The robot drives and skid-turns on two of these tracks, so we need four complete ones a year. Each runs round two equal wheels, 156 between axles. The wheels are 80.4 in diameter with 21 grooves, 3.5 deep, with round bottoms of 3.3 radius and flanks at 15 degrees. Flanges stand 49 apart.

Between the wheels the lower run is borne by a slippery rail whose face is 36.8 below the axle line. The robot's belly is 42 below that line and must clear rubble. Each wheel pulls up to 39 N, and the track carries half of a 5 kg robot over stair edges, pallets and concrete. It must grip, shrug off grit and stay on without a tensioner.

With no tensioner, the length has to come out right by itself. On 21 grooves and 156 centres, 46 teeth give a pitch of 2 × 156 / 25 = 12.48. The band's middle then runs at a radius of 41.7, which leaves a band 3 thick on this wheel. I make the ring 0.4% short. At about 60 MPa stiffness that pulls 48 × 3 × 60 × 0.004 = 35 N in each run.

The teeth are 3 deep and 0.5 smaller all round than the grooves, and clear the rail by 0.4 until a load from the ground presses them up against it. Outside are 21 dovetail lugs, 8.5 high, wider at the crown than at the neck. They put the belly 9.7 off the ground.

The material is 95 Shore A polyurethane, routed from slab, because four tracks a year don't justify a mould. A 3 mm cutter reaches 16 deep, so this piece is one ply of 16, and three are bonded into a track 48 wide. Inside corners are rounded to 1.6 to suit the cutter.

CAD program (FreeCAD, mm):

```python
"""Main track."""

import math

import FreeCAD as App
import Part
from FreeCAD import Vector

WHEELBASE = 156
TRACK_W = 48
BAND = 3
TRACK_PLIES, TRACK_FILLET = 3, 1.6  # a 3 mm router bit cuts slab to 16 thick


def track_sizes(span, teeth, grooves, lug, **more):
    """A track as fitted: one pitch along the middle of its band, on the straights and on the wheels."""
    pitch = 2 * span / (teeth - grooves)
    middle = grooves * pitch / (2 * math.pi)
    return dict(span=span, teeth=teeth, grooves=grooves, inner=middle - BAND / 2, outer=middle + BAND / 2, top=middle + BAND / 2 + lug, **more)


MAIN = track_sizes(WHEELBASE, teeth=46, grooves=21, lug=8.5, lugs=21, tip=2.8, depth=3, neck=5, crown=10.5, phase=1, stretch=0.004)
UP = Vector(0, 0, 1)


def polar(r, degrees):
    return r * math.cos(math.radians(degrees)), r * math.sin(math.radians(degrees))


def track_station(t, span, teeth, grooves, **_):
    """The place of tooth t of a track: its x axis points outward, from the line between the two wheels."""
    straight, t = (teeth - grooves) / 2, t % teeth
    far, t = t >= teeth / 2, t % (teeth / 2)
    run = max(t - grooves / 2, 0) / straight * span
    angle = 180 * far - 90 + min(t, grooves / 2) * 360 / grooves
    return App.Placement(Vector(run if far else span - run, 0, 0), App.Rotation(UP, angle))


def arc(a, b, c):
    return Part.Arc(a, b, c).toShape()


def line(a, b):
    return Part.LineSegment(a, b).toShape()


def spine_point(p, span):
    """The point nearest to p on the line between the two wheels."""
    return Vector(max(-span / 2, min(span / 2, p.x)), 0, 0)


def band_point(p, span, r):
    """The point nearest to p on the face of the band at r from the line between the wheels."""
    q = spine_point(p, span)
    return q + (p - q).normalize() * r


def find_centre(path, low, high, span, distance):
    """Where a path of fillet centres, which moves outward from low to high, is at a distance from the line between the wheels."""
    for _ in range(60):
        middle = (low + high) / 2
        p = path(middle)
        if (p - spine_point(p, span)).Length < distance:
            low = middle
        else:
            high = middle
    return (low + high) / 2


def fillet_arc(a, centre, b):
    toward = (a - centre) + (b - centre)
    return arc(a, centre + toward.normalize() * TRACK_FILLET, b)


def track_tooth(size, place):
    """A tooth with a round tip, which points inward; its fillets run from the tip right to the band's inner face."""
    r, centre = size["tip"], size["inner"] + size["tip"] - size["depth"]
    span, inner = size["span"], size["inner"]

    def around(radius, degrees, side):
        x, y = polar(radius, degrees)
        return place.multVec(Vector(centre + x, side * y, 0))

    ends, fillets, contacts = [], [], []
    for side in (-1, 1):
        a = find_centre(lambda d: around(r + TRACK_FILLET, d, side), 180, 90, span, inner - TRACK_FILLET)
        middle, contact = around(r + TRACK_FILLET, a, side), around(r, a, side)
        end = band_point(middle, span, inner)
        ends.append(end)
        contacts.append(contact)
        fillets.append(fillet_arc(end, middle, contact) if side < 0 else fillet_arc(contact, middle, end))
    tip = arc(contacts[0], around(r, 180, 1), contacts[1])
    return ends[0], [fillets[0], tip, fillets[1]], ends[1]


def track_lug(size, place):
    """A dovetail lug, with fillets to the band's outer face."""
    foot, top, neck, crown = size["foot"], size["top"], size["neck"] / 2, size["crown"] / 2
    span, outer = size["span"], size["outer"]
    length = math.hypot(top - foot, crown - neck)
    dx, dy = (top - foot) / length, (crown - neck) / length

    def beside(gap, u, side):
        return place.multVec(Vector(foot + u * dx - gap * dy, side * (neck + u * dy + gap * dx), 0))

    ends, fillets, contacts = [], [], []
    for side in (-1, 1):
        u = find_centre(lambda v: beside(TRACK_FILLET, v, side), 0, length, span, outer + TRACK_FILLET)
        middle, contact = beside(TRACK_FILLET, u, side), beside(0, u, side)
        end = band_point(middle, span, outer)
        ends.append(end)
        contacts.append(contact)
        fillets.append(fillet_arc(end, middle, contact) if side < 0 else fillet_arc(contact, middle, end))
    corners = [place.multVec(Vector(top, side * crown, 0)) for side in (-1, 1)]
    sides = [line(contacts[0], corners[0]), line(corners[0], corners[1]), line(corners[1], contacts[1])]
    return ends[0], [fillets[0]] + sides + [fillets[1]], ends[1]


def band_edges(a, b, span, r):
    """The face of the band from a to b, split where a straight meets a wheel."""
    points = [a, b]
    if (abs(a.x) > span / 2) != (abs(b.x) > span / 2):
        points = [a, Vector(math.copysign(span / 2, a.x), math.copysign(r, a.y), 0), b]
    edges = []
    for p, q in zip(points, points[1:]):
        if abs(p.x + q.x) > span:
            edges.append(arc(p, band_point((p + q) * 0.5, span, r), q))
        else:
            edges.append(line(p, q))
    return edges


def track_outline(parts, span, r):
    """A closed face from teeth or lugs in order around the track, joined by the band at r."""
    edges = []
    for k, (_, part_edges, end) in enumerate(parts):
        following = parts[(k + 1) % len(parts)][0]
        edges += part_edges + band_edges(end, following, span, r)
    return Part.Face(Part.Wire(edges))


def track_solid(size, thickness):
    """An endless band with teeth inside and dovetail lugs outside, at its free length: smaller by its stretch than on the wheels."""
    free = 1 / (1 + size["stretch"])
    size = dict(size, foot=size["outer"] - 0.5)
    for name in ("span", "inner", "outer", "foot", "top", "tip", "depth", "neck", "crown"):
        size[name] *= free

    def stations(count):
        shift = App.Placement(Vector(-size["span"] / 2, 0, 0), App.Rotation())
        return [shift * track_station(size["phase"] + k * size["teeth"] / count, **size) for k in range(count)]

    lugs = [track_lug(size, a) for a in stations(size["lugs"])]
    teeth = [track_tooth(size, a) for a in stations(size["teeth"])]
    outside = track_outline(lugs, size["span"], size["outer"]).extrude(UP * thickness)
    inside = track_outline(teeth, size["span"], size["inner"]).extrude(UP * thickness)
    return outside.cut(inside)


result = track_solid(MAIN, TRACK_W / TRACK_PLIES)
Part.show(result)
```
